A mask aligner's microscope, estimated at 7 kg, hangs under a flat arm by three of these parts in a row, 62 mm apart, and must swivel ±4° by hand about the middle one and stay where it is left. Counting up from the microscope's top face, there follow a 0.5 mm PTFE strip, the arm to 8 mm, with an 8 mm hole in the middle and slots 8.5 mm wide at the sides, a washer to 9 mm, and a disc spring of 16 x 8.2 mm that presses with about 154 N when squeezed to 0.55 mm; below the face are M6 holes that open into the optics 12 mm down. The side parts also end the swing against their slots, and 180 are needed a year.

Friction holds the microscope, so the spring's squeeze must not depend on how hard someone tightens the screw. A shoulder settles that: it is drawn down on the microscope's top and is 9.55 mm long, the sum of strip, arm, washer and squeezed spring. Each screw then presses with about 154 N, 462 N in all against some 70 N of weight.

The shoulder is 7.96 mm across. In the arm's 8 mm hole it is a pivot with 0.04 mm of play; in the side slots the same shoulder is the stop, so one part does for all three places.

The M6 thread is 10 mm long and ends 2 mm before the optics. Besides the tightening, its root carries 154/(π/4 × 4.6²) = 9 MPa. The head, 14 mm across, covers the spring's inner edge and has a screwdriver slot 1.6 mm wide.

Shoulder, head and thread share one axis, so it is turned from bar, in free-cutting stainless 303.

The model, in build123d:

```python
"""Swivel screw."""

import math
from build123d import *

X, Y, Z = Vector(1, 0, 0), Vector(0, 1, 0), Vector(0, 0, 1)
CUT = Mode.SUBTRACT
FOCUS_Z = (424, 513)
SCOPE_Z = (279, 416)
SWIVEL_D = 8
SWIVEL_WASHER = (8.2, 18, 1)
PLAY = 0.04
PIPE = 9.728
PITCH = {2: 0.4, 3: 0.5, 4: 0.7, 5: 0.8, 6: 1, 8: 1.25, PIPE: 0.907, 10: 1.5, 12: 1.75}


def both(half):
    return (-half, half)


def outline(points):
    """A sketch through points (u, v); a third number rounds that corner."""
    with BuildSketch() as sketch:
        with BuildLine():
            Polyline(*[p[:2] for p in points], close=True)
        make_face()
        for u, v, radius in (p for p in points if len(p) > 2 and p[2]):
            fillet(sketch.vertices().sort_by_distance((u, v, 0))[0], radius)
    return sketch.sketch


def prism(axis, points, span, mode=Mode.ADD, on=Location()):
    """Extrudes an outline over a span of X (points are y, z), Y (x, z) or Z (x, y)."""
    plane = Plane.YZ.offset(span[0]) if axis == X else Plane.XZ.offset(-span[1]) if axis == Y else Plane.XY.offset(span[0])
    plane = Plane(on * plane.location)
    extrude(plane * outline(points), span[1] - span[0], dir=plane.z_dir, mode=mode)


def block(xs, ys, zs, mode=Mode.ADD, r=0, axis=Z, on=Location()):
    """A block between three spans; r rounds its edges along axis."""
    us, vs, span = (ys, zs, xs) if axis == X else (xs, zs, ys) if axis == Y else (xs, ys, zs)
    prism(axis, [(us[0], vs[0], r), (us[1], vs[0], r), (us[1], vs[1], r), (us[0], vs[1], r)], sorted(span), mode, on)


def turned(profile, mode=Mode.ADD, on=Location()):
    """Revolves an outline (radius, z) about z."""
    revolve(on * (Plane.XZ * outline(profile)), Axis.Z.located(on), mode=mode)


def stepped(start, *steps, mode=Mode.ADD, on=Location()):
    """A shaft along z from start; each step is (diameter, end) or (diameter, end, chamfer at that end)."""
    profile, z = [(0, start)], start
    for d, end, *edge in steps:
        profile += [(d / 2, z)] + ([(d / 2, end - edge[0]), (d / 2 - edge[0], end)] if edge else [(d / 2, end)])
        z = end
    turned(profile + [(0, z)], mode, on)


def stud(d, tip, shoulder, pitch=None):
    """An outside thread along z, with a lead-in at its tip and a relief at the shoulder."""
    pitch, way = pitch or PITCH[d], math.copysign(1, shoulder - tip)
    r, root, relief = d / 2, d / 2 - 0.7 * pitch, shoulder - way * max(1, math.ceil(3 * pitch) / 2)
    turned([(0, tip), (root, tip), (r, tip + way * 0.7 * pitch), (r, relief), (root, relief), (root, shoulder), (0, shoulder)])


def driver_slot(d, face, way):
    """A screwdriver slot across a head of diameter d, sunk from the height face along way."""
    width, deep = (1.2, 1.2) if d < 10 else (1.6, 1.5)
    block(both(d), both(width / 2), (face, face + way * deep), CUT)


with BuildPart() as screw:
    stepped(0, (SWIVEL_D - PLAY, FOCUS_Z[0] - SCOPE_Z[1] + SWIVEL_WASHER[2] + 0.55), (14, 13, 0.5))
    stud(6, -10, 0)
    driver_slot(14, 13, -1)

result = screw.part
```
